The leads of a robot's lift end in plugs at the edge of its base plate. This part holds the feed-through sockets there, facing outward along +y. Datum: centre of the base plate's top face, z up, mm.

- Plate: M4 threads at (39, 79) and (52, 89).
- Sockets, as x and z: M20 at (48, 44), M12 at (44, 19), M8 at (62, 19) and (78, 19). Panel nuts go on the outside, up to 28 across corners on the M20.
- Inside, plugs need 18 behind the panel.
- A nut flange, 62 across and 12 high, stands at (76.2, 58.4). A moving boss of 33 radius comes down over it to z 36.
- A moving gearbox passes at x 30, as far out as y 126.
- The deck's underside comes down to z 67.
- The panel may reach y 125.

Loads are only the push and pull of plugs. Indoor dust. 300 a year.

Plug forces are small, so an angle of 3 mm S235 sheet, laser cut, bent once and blackened, is enough.

The panel runs from x 33 to 86, which leaves 3 mm to the gearbox. Its outer face stands at y 119. The plugs inside then end at y 98, and the moving boss reaches only to about y 91.

It is 60 mm high. The M20 nut stays below the top edge, and the deck at its lowest is still 7 mm above.

The foot runs inward to y 72 to reach both M4 screws. There it would hit the nut's flange, so it is cut away on a 32.5 mm radius, 1.5 mm clear.

The socket holes are 0.4 mm larger than their threads and are cut in the flat with the outline, so the bend is the only forming step.

The model, in OpenSCAD:

```openscad
// Socket panel. z = 0 is the underside of its foot; x and y are the base plate's.

$fn = 96;
eps = 0.01;

MODULE = 2;
RING_TEETH = 78;
GEAR_TEETH = 18;
STATION_R = MODULE * (RING_TEETH + GEAR_TEETH) / 2;
STATION_ANGLE = 37.5;  // a multiple of 360 / (78 + 18), so that all gears mesh in the same attitude
SCREW_X = STATION_R * cos(STATION_ANGLE);
SCREW_Y = STATION_R * sin(STATION_ANGLE);
CLEARANCE = [[3, 3.4], [4, 4.5], [5, 5.5], [6, 6.6], [8, 9]];
PLATE_Z = 80;  // the base plate's top face; the sockets' z in this program counts from 80 under it
PLATE_T = 3;
FLANGE_D = 62;
CORNER_R = 2;
SMALL_SCREW = 4;
// its outer face, and from where to where it runs
PANEL_Y = 119;
PANEL_X = [33, 86];
PANEL_H = 60;
PANEL_T = PLATE_T;
// its foot reaches round the far nut's flange
PANEL_TOE = 72;
PANEL_NUT_GAP = 1.5;
PANEL_SCREWS = [[39, 79], [52, 89]];
// threads of the feed-through sockets, all of 1 mm pitch
POWER = 20;
ENCODER = 12;
SIGNAL = 8;
ROW_Z = 99;
// x and z
POWER_AT = [48, 124];
ENCODER_AT = [44, ROW_Z];
SIGNALS_AT = [[78, ROW_Z], [62, ROW_Z]];
SOCKETS = [[POWER, POWER_AT], [ENCODER, ENCODER_AT], for (at = SIGNALS_AT) [SIGNAL, at]];
SOCKET_PLAY = 0.4;

// An angle of sheet with its heel at the origin; the legs' lengths have the sign of their direction.
module bent_section(leg_x, leg_y, t) {
    x = sign(leg_x);
    y = sign(leg_y);
    step = 360 / $fn;
    polygon([
        [leg_x, 0],
        [leg_x, y * t],
        for (a = [90 : -step : 0]) [x * (2 * t - t * cos(a)), y * (2 * t - t * sin(a))],
        [x * t, leg_y],
        [0, leg_y],
        for (a = [0 : step : 90]) [x * 2 * t * (1 - cos(a)), y * 2 * t * (1 - sin(a))]
    ]);
}

// The socket panel in plan, from the toe of its foot to to_y.
module panel_outline(to_y) {
    offset(r = CORNER_R) offset(delta = -CORNER_R)
        difference() {
            translate([PANEL_X[0], PANEL_TOE])
                square([PANEL_X[1] - PANEL_X[0], to_y - PANEL_TOE]);
            translate([SCREW_X, SCREW_Y])
                circle(FLANGE_D / 2 + PANEL_NUT_GAP, $fn = 192);
        }
}

// What rounding takes off a corner, seen from the centre of its arc.
module corner_waste(r) {
    difference() {
        square(r + eps);
        circle(r);
    }
}

difference() {
    intersection() {
        translate([PANEL_X[0] - eps, PANEL_Y, 0])
            rotate([90, 0, 90])
                linear_extrude(PANEL_X[1] - PANEL_X[0] + 2 * eps)
                    bent_section(PANEL_TOE - PANEL_Y - eps, PANEL_H, PANEL_T);
        // runs past the outer face, which stays square at its ends
        translate([0, 0, -eps])
            linear_extrude(PANEL_H + 2 * eps)
                panel_outline(PANEL_Y + 2 * CORNER_R);
    }

    // upper corners
    for (corner = [[PANEL_X[0] + CORNER_R, 90], [PANEL_X[1] - CORNER_R, 0]])
        translate([corner[0], PANEL_Y + eps, PANEL_H - CORNER_R])
            rotate([90, 0, 0])
                linear_extrude(PANEL_T + 2 * eps)
                    rotate(corner[1])
                        corner_waste(CORNER_R);

    // screws of the foot
    for (at = PANEL_SCREWS)
        translate([at[0], at[1], -eps])
            cylinder(d = lookup(SMALL_SCREW, CLEARANCE), h = PANEL_T + 2 * eps);

    // sockets
    for (socket = SOCKETS)
        translate([socket[1][0], PANEL_Y + eps, socket[1][1] - PLATE_Z])
            rotate([90, 0, 0])
                cylinder(d = socket[0] + SOCKET_PLAY, h = PANEL_T + 2 * eps);
}
```
